- First reduction gear of a miniature servo, free on a fixed Ø0.8 pin: 6,900 rpm unloaded, 1.94 mN m at stall.
- Datum: top of the boss round the pin, z up.
- Driven by a 10-tooth acetal pinion, module 0.15, 2.945 mm away, teeth from z = 0.85 to 1.85. Below them it has a Ø2.3 collar.
- Drives a 45-tooth acetal wheel, module 0.15, 4.145 mm away on the other side, from z = 0.05 to 0.85.
- Above that wheel, on the same axis, turns a pinion of Ø3.48, and from z = 1.9 a wheel of Ø6.42 that reaches over this gear and can sink by 0.1.
- A keeper in the cover ends at z = 1.9.
- Damp air. 500,000 a year.

Both mates are acetal, so this gear is nylon, moulded in one piece. The centres fix 29 teeth for the wheel and 10 for the pinion.

The wheel has to sit on top, because the Ø2.3 collar and the 45-tooth wheel fill the lower level. At Ø4.56 it passes the neighbouring pinion with 0.125 mm to spare.

Plain nylon is the weaker partner in the second mesh, where the load is 1.94 / 0.75 = 2.6 N. The pinion's teeth are therefore thick, 1.85 modules at the pitch circle. The estimate is 44 MPa against a yield of 50, still to be tested. In the first mesh the wheel's teeth leave 0.04 mm of backlash, since nylon swells in damp air.

The gear is 1.7 mm high, which leaves 0.2 mm of play under the keeper, and 0.1 mm under the Ø6.42 wheel when that has sunk. Three gate marks lie in wells 0.2 mm deep in the top face, so they can't rub there.

The model, in build123d:

```python
"""First gear. The pinion lies under the wheel. Origin: on the axis, in the lower face, 0.05 above the top of the pin's boss."""

from math import acos, cos, hypot, pi, radians, sin, sqrt, tan
from build123d import *

BOTTOM_H = 6.6
MIDDLE_H = 7.8
RUN = 0.02
END_PLAY = 0.05
FREE = 0.15
LEAD_IN = 0.1
STAGES = [(0.15, 10, 29), (0.15, 10, 45), (0.3, 9, 20), (0.3, 9, 20), (0.3, 9, 20)]  # coarse at the end, to bear a stall within walls that fill
PINION_TEETH = [(1.4, 1.85), (1.4, 1.85), (1.3, 1.8), (1.15, 1.55), (1.3, 1.85)]  # addendum and thickness in modules; from the second pair on, the weaker plastic takes the thicker teeth
WHEEL_ADDENDUM, ROOT_CLEARANCE = 0.7, 0.25  # in modules
PRESSURE_ANGLE, CENTRE_ALLOWANCE = 20, 0.02
BACKLASH = [0.04, 0.02, 0.02, 0.02, 0.02]  # at the opened centres; the first wheel swells in damp air, and its pinion grows on the shaft
CENTRES = [m * (pinion + wheel) / 2 + CENTRE_ALLOWANCE for m, pinion, wheel in STAGES]
PIN_D = 0.8
PIN_BOSS_H = 0.1
WHEEL_FACES = [0.75, 0.8, 0.75, 1.35, 2.5]  # FREE lies between one wheel and the next
GATE_WELL_D, GATE_WELL_H, GATES, GATE_R = 0.8, 0.2, 3, [1.3, 2.2, 1.9, 1.9, 1.9]  # wells that sink each wheel's pin gates below its face
SEAM_Z = BOTTOM_H + MIDDLE_H
PIN_BOSS_Z = SEAM_Z + PIN_BOSS_H
GEAR_1_Z = GEAR_2_Z = PIN_BOSS_Z + END_PLAY
GEAR_3_Z = GEAR_2_Z + WHEEL_FACES[1] + FREE
GEAR_1_H = GEAR_3_Z + WHEEL_FACES[0] - GEAR_1_Z


def polar(radius, angle):
    return radius * cos(angle), radius * sin(angle)


def level(z):
    return Plane.XY.offset(z)


def under(z):
    """The plane at height z, facing down."""
    return Plane((0, 0, z), x_dir=(1, 0, 0), z_dir=(0, 0, -1))


def bore(diameter, depth, lead_in):
    """A hole along z from the origin, with a chamfer at its mouth."""
    radius = diameter / 2
    with BuildPart() as hole:
        with BuildSketch(Plane.XZ):
            Polygon((0, 0), (radius + lead_in, 0), (radius, lead_in), (radius, depth), (0, depth), align=None)
        revolve(axis=Axis.Z)
    return hole.part


def base_radius(teeth):
    return teeth / 2 * cos(radians(PRESSURE_ANGLE))


def involute(teeth, radius):
    """The angle by which a flank has leaned in at this radius, in modules, since the pitch circle."""
    alpha = radians(PRESSURE_ANGLE)
    roll = acos(min(base_radius(teeth) / radius, 1))
    return tan(roll) - roll - tan(alpha) + alpha


def gear_teeth(stage, teeth, addendum, thickness, mate_addendum, z):
    """Involute spur outline at height z, with a tooth centred on +x. Below the mate's last contact the flanks flare out into the root."""
    module, pinion, wheel = STAGES[stage]
    mate = pinion + wheel - teeth
    tip_r, root_r = teeth / 2 + addendum, teeth / 2 + CENTRE_ALLOWANCE / module - mate_addendum - ROOT_CLEARANCE
    mate_reach = sqrt((mate / 2 + mate_addendum) ** 2 - base_radius(mate) ** 2)
    form_r = hypot(base_radius(teeth), max((pinion + wheel) / 2 * sin(radians(PRESSURE_ANGLE)) - mate_reach, 0))

    def flank(radius, tooth, side):
        return Vector(polar(module * radius, 2 * pi * tooth / teeth + side * (thickness / teeth - involute(teeth, radius))))

    with BuildSketch(level(z)) as outline:
        with BuildLine():
            for k in range(teeth):
                for side in (-1, 1):
                    foot = flank(form_r, k, side)
                    ThreePointArc(foot, flank((form_r + tip_r) / 2, k, side), flank(tip_r, k, side))
                    Bezier(foot, foot * (root_r / form_r), flank(root_r, k + side / 2, 0))
                ThreePointArc(*[flank(tip_r, k, side) for side in (-1, 0, 1)])
        make_face()
    return outline.sketch


def pinion_teeth(stage, z):
    return gear_teeth(stage, STAGES[stage][1], *PINION_TEETH[stage], WHEEL_ADDENDUM, z)


def wheel_teeth(stage, z):
    """The wheel's teeth fill the pinion's gaps but for the backlash."""
    module, pinion, teeth = STAGES[stage]
    pinion_addendum, pinion_thickness = PINION_TEETH[stage]
    opened = (pinion + teeth) * involute(pinion + teeth, CENTRES[stage] / module)
    return gear_teeth(stage, teeth, WHEEL_ADDENDUM, pi + opened - pinion_thickness - BACKLASH[stage] / module, pinion_addendum, z)


def gate_spots(stage):
    return [polar(GATE_R[stage], 2 * pi * k / GATES) for k in range(GATES)]


def gate_wells(stage, face):
    """A ring of wells in a wheel's flat face; the plane looks into the wheel."""
    with BuildPart() as wells:
        with BuildSketch(face):
            with Locations(*gate_spots(stage)):
                Circle(GATE_WELL_D / 2)
        extrude(amount=GATE_WELL_H)
    return wells.part


pinion_face = GEAR_1_H - WHEEL_FACES[0]
with BuildPart() as gear:
    extrude(pinion_teeth(1, 0), amount=pinion_face)
    extrude(wheel_teeth(0, pinion_face), amount=WHEEL_FACES[0])
    add(bore(PIN_D + RUN, GEAR_1_H, LEAD_IN), mode=Mode.SUBTRACT)
    add(gate_wells(0, under(GEAR_1_H)), mode=Mode.SUBTRACT)

result = gear.part
```
